Each shoulder motor of a ceiling-hung picking robot sticks out of the base and needs a housing that sheds wash water over open food. Measured from the base's milled rim, the motor is 100 mm square up to 136 mm, the brake 87 mm round up to 182 mm, and the encoder 38 mm round up to 200 mm. Their axis lies 8 mm outward of the rim's centre, and plugs beside the motor reach 93 mm inward from that axis. The rim is 252 × 182 mm with 45 mm corners and has M6 threads at ±106 and ±67 mm; a seal 2 mm thick lies on it. Plan on 600 a year.

The housing has to be smooth, closed and deep, with no ledge that holds water. I cast it in A356 in sand: the shape is not round, so it cannot be spun, and 600 a year does not pay for a die.

The body narrows from the flange and ends in a dome, so water runs off and the pattern draws. Walls are 5 mm. At 212 mm long the dome's inside ends 209 mm from the rim, and its curve clears the encoder's edge by about 5 mm. The flange is 248 × 178 mm and 7 mm thick, a little inside the rim.

Only the flange's face, the four 6.6 mm holes and their 15 mm spot faces are machined. The spot faces give the bolt heads a flat seat on the as-cast flange. White paint shows dirt.

The part in build123d (millimetres):

```python
"""Motor cover. x = 0 is the flange's face, which lies on the seal, 2 mm off the rim; x runs to the dome's tip, and from the rim's centre y runs outward and z up."""

import functools
import math
from bisect import bisect
from itertools import accumulate
from build123d import *

RIM_W = 252
RIM_H = 182
RIM_R = 45
COVER_ROWS = [(3, -114, 114, -84, 84, 3.0), (35, -107, 110, -81, 81, 3.0), (80, -98, 103, -75, 75, 2.8), (212, -88, 94, -68, 68, 2.6)]
COVER_DOME, COVER_WALL, COVER_FLANGE = 85, 5, 7
COVER_SEAT_D = 15
COVER_SEAT = COVER_FLANGE - 1.5
COVER_SCREWS = [(x, y) for x in (-106, 106) for y in (-67, 67)]


def half_section(points, plane=Plane.XZ):
    """The sketch of a turned shape from (diameter, height) points."""
    with BuildSketch(plane) as sketch:
        with BuildLine():
            Polyline(*[(d / 2, z) for d, z in points], close=True)
        make_face()
    return sketch.sketch


def panel(w, h, r, plane=Plane.XY, at=(0, 0)):
    """The sketch of a rounded rectangle."""
    with BuildSketch(plane) as sketch:
        with Locations(at):
            RectangleRounded(w, h, r)
    return sketch.sketch


def holes(d, start, end, points=((0, 0),), plane=Plane.XY, lead=0):
    """Holes in the piece in hand, with a lead-in chamfer at their start."""
    way = math.copysign(1, end - start)
    mouth = [(d + 2 * lead, start), (d, start + way * lead)] if lead else [(d, start)]
    cutter(mouth + [(d, end), (0, end), (0, start)], points, plane)


def cutter(outline, points, plane):
    tool = Solid.revolve(half_section(outline).face(), 360, Axis.Z)
    add([plane.location * Pos(x, y) * tool for x, y in points], mode=Mode.SUBTRACT)


def section(x, y0, y1, z0, z1, n):
    """A closed outline across X; n is 2 for an ellipse and more for a fuller shape."""
    power = lambda v: math.copysign(abs(v) ** (2 / n), v)
    turns = [k * math.pi / 200 for k in range(401)]
    fine = [Vector(x, (y0 + y1 + (y1 - y0) * power(math.sin(t))) / 2, (z0 + z1 + (z1 - z0) * power(math.cos(t))) / 2) for t in turns]
    run = [0, *accumulate((b - a).length for a, b in zip(fine, fine[1:]))]
    spots = [(bisect(run, s := run[-1] * k / 24) - 1, s) for k in range(24)]
    points = [fine[i] + (fine[i + 1] - fine[i]) * ((s - run[i]) / (run[i + 1] - run[i])) for i, s in spots]
    return Wire([Edge.make_spline(points, periodic=True, parameters=list(range(25)))])


def even(rows, count=24):
    """Rows at even steps, on curves that pass through the given ones and never overshoot them."""
    steps = [math.hypot(b[0] - a[0], max(abs(v - u) for u, v in zip(a[1:5], b[1:5]))) for a, b in zip(rows, rows[1:])]
    rates = [[(v - u) / h for u, v in zip(a, b)] for a, b, h in zip(rows, rows[1:], steps)]
    slopes = [rates[0], *([2 * p * q / (p + q) if p * q > 0 else 0 for p, q in zip(a, b)] for a, b in zip(rates, rates[1:])), rates[-1]]
    out = []
    for i in range(count):
        s, k = i * sum(steps) / (count - 1), 0
        while k < len(steps) - 1 and s > steps[k]:
            s, k = s - steps[k], k + 1
        t, h = s / steps[k], steps[k]
        out.append([(1 + 2 * t) * (1 - t) ** 2 * a + t * (1 - t) ** 2 * h * p + t * t * (3 - 2 * t) * b + t * t * (t - 1) * h * q for a, b, p, q in zip(rows[k], rows[k + 1], slopes[k], slopes[k + 1])])
    return out


@functools.cache
def dome(wall=0, past=0):
    """The motor cover's body or, with a wall, the room in it, which runs past the open end."""
    rows = [[x, y0 + wall, y1 - wall, z0 + wall, z1 - wall, n] for x, y0, y1, z0, z1, n in COVER_ROWS]
    rows[0][0] -= past
    x, y0, y1, z0, z1, n = rows.pop()
    y, depth = (y0 + y1) / 2, COVER_DOME - wall
    for f in (1, 0.99, 0.97, 0.93, 0.87, 0.8, 0.7, 0.6, 0.5, 0.4, 0.3, 0.2, 0.1):
        rows.append([x - wall - depth * (1 - math.sqrt(1 - f * f)), y + (y0 - y) * f, y + (y1 - y) * f, z0 * f, z1 * f, n])
    return Solid.make_loft([section(*row) for row in even(rows)])


def cover_skin(stock=0):
    with BuildPart() as skin:
        extrude(panel(RIM_W - 4, RIM_H - 4, RIM_R - 2, Plane.YZ), COVER_FLANGE, taper=3)
        fillet(skin.edges().group_by(Axis.X)[-1], 2)
        if stock:
            extrude(skin.faces().sort_by(Axis.X)[0], stock, taper=-3)
        add(dome())
        fillet(skin.edges().filter_by(GeomType.BSPLINE).filter_by_position(Axis.X, COVER_FLANGE - 0.01, COVER_FLANGE + 0.01), 2)
    return skin.part


with BuildPart() as cover:
    add(cover_skin())
    add(dome(COVER_WALL, 8), mode=Mode.SUBTRACT)
    holes(6.6, 0, COVER_FLANGE, COVER_SCREWS, Plane.YZ)
    holes(COVER_SEAT_D, COVER_FLANGE, COVER_SEAT, COVER_SCREWS, Plane.YZ)

result = cover.part
```
